I need one bracket for every upward-looking sensor on a conveyor machine, 720 a year. It stands on flat steel surfaces, some only 60 mm wide, from x = -30 to +30 mm. Two M5 screws hold it at x = -8 and x = +10 mm, driven from above.

The sensor is an M12 x 1 barrel weighing 30 g. Its axis is vertical at x = -115.8 mm. The sensing face must sit about 120 mm above the mounting surface and be adjustable by a few millimetres, because some sensors switch on a steel vane at 122.5 mm. The barrel reaches 30 mm above its seat, and barrel and plug hang 32 mm below it. The cable needs room to turn under the plug. Expect coal dust and the vibration of chain drives.

With the barrel 30 mm above its seat, the seat belongs at 90 mm. That leaves 58 mm under the plug for the cable.

The arm is a Z bent from 30 x 3 mm flat bar. The foot runs from x = -27 to +20 mm, so it stays on the narrowest surface. The upright rises at its outer edge, out of the way of a key on the two screws.

The M12 x 1 thread is tapped straight into the arm. Turning the barrel sets the gap to the vane, nominally 2.5 mm, and a thin nut locks it. The 30 mm width leaves 9 mm of metal on each side of that thread.

Mild steel bends easily and is stiff enough for a 30 g sensor. Zinc plating is thin enough to leave the fine thread usable, which powder coating is not.

CAD program (CadQuery, mm):

```python
"""Sensor arm."""

import cadquery as cq

CLEAR = {3: 3.4, 4: 4.5, 5: 5.5, 6: 6.6, 8: 9, 10: 11, 12: 13}  # ISO 273 clearance holes
CHAIN_PITCH = 12.7
ROLLER_PITCH = 6 * CHAIN_PITCH
LEG_X = 1335
EYE_X = 16 * ROLLER_PITCH
ARM_REACH, ARM_H, ARM_W, ARM_T, ARM_SCREWS, SENSOR_THREAD = LEG_X - EYE_X, 90, 30, 3, (-8, 10), 12

ARM_LINE = [(-ARM_REACH - 16, ARM_H - ARM_T), (-27, ARM_H - ARM_T), (-27, 0), (20, 0)]
ARM_BACK = [(-ARM_REACH - 16, ARM_H), (-27 + ARM_T, ARM_H), (-27 + ARM_T, ARM_T), (20, ARM_T)]


def corner(point):
    """The edge across the sheet at a corner of its section."""
    x, z = point
    return cq.selectors.NearestToPointSelector((x, 0, z))


arm = (
    cq.Workplane("XZ")
    .polyline(ARM_LINE + ARM_BACK[::-1])
    .close()
    .extrude(ARM_W / 2, both=True)
)

# inside and outside of the two bends
arm = arm.edges(corner(ARM_LINE[1]) + corner(ARM_BACK[2])).fillet(ARM_T)
arm = arm.edges(corner(ARM_BACK[1]) + corner(ARM_LINE[2])).fillet(2 * ARM_T)

arm = (
    arm.copyWorkplane(cq.Workplane("XY", origin=(0, 0, ARM_T)))
    .pushPoints([(x, 0) for x in ARM_SCREWS])
    .hole(CLEAR[5], ARM_T)
    .copyWorkplane(cq.Workplane("XY", origin=(0, 0, ARM_H)))
    .pushPoints([(-ARM_REACH, 0)])
    .hole(SENSOR_THREAD, ARM_T)
)

result = arm
```
